This piece leads pump water through the wall of a stainless tank and feeds a small side branch on the way. One per machine, 40 machines a year.

Distances run along its axis from the inner end.

- At 0 and at 100 mm it meets butt-weld elbows, 88.9 mm outside with a 3 mm wall.
- The tank wall, 2 mm thick, lies between 2 and 4 mm. Its round opening is 89.1 mm, and the joint must be watertight.
- A branch pipe of 26.9 mm outside diameter rises square from the top at 69 mm.
- Flow is 55 m³/h at 3 bar; the test pressure is 6 bar.
- Outside it is hosed daily. Inside runs screened wash water with some grit.

Everything hangs on getting a branch into 100 mm of pipe. A bought reducing tee is longer than that, so I saw a plain length of 88.9 × 3 mm pipe in 304 and drill one 27 mm hole in its top wall. The branch stands in the hole with 0.1 mm on the diameter and is welded round.

The pipe matches both elbows, so the butt welds have no step. The hole's edge stays 17.5 mm from the outer weld and over 50 mm from the tank wall, so the branch's seam runs into neither.

At 6 bar the hoop stress is 0.6 × 88.9 / (2 × 3) = 9 MPa, small even with the hole. The 82.9 mm bore carries 15.3 l/s at 2.8 m/s.

The part in CadQuery (millimetres):

```python
"""Delivery stub, along z from its inner end; +y is up.

The X values below run across the tank from its middle.
"""

import cadquery as cq

HALF = 495  # half the width of the tank
MAIN_D, MAIN_WALL, MAIN_LONG_R = 88.9, 3, 114  # DN80
PUMP_X = 705
STUB_X = HALF - 4  # stubs stand through the tank's wall
FLUSH_HOLE = 27  # for the DN20 branch pipe
FLUSH_X = 560

piece = (
    cq.Workplane("XY")
    .circle(MAIN_D / 2)
    .circle(MAIN_D / 2 - MAIN_WALL)
    .extrude(PUMP_X - MAIN_LONG_R - STUB_X)
)

depth = MAIN_D / 2
flush_port = (
    cq.Workplane("XZ", origin=(0, 0, FLUSH_X - STUB_X))
    .circle(FLUSH_HOLE / 2)
    .extrude(-depth)
)

result = piece.cut(flush_port)
```
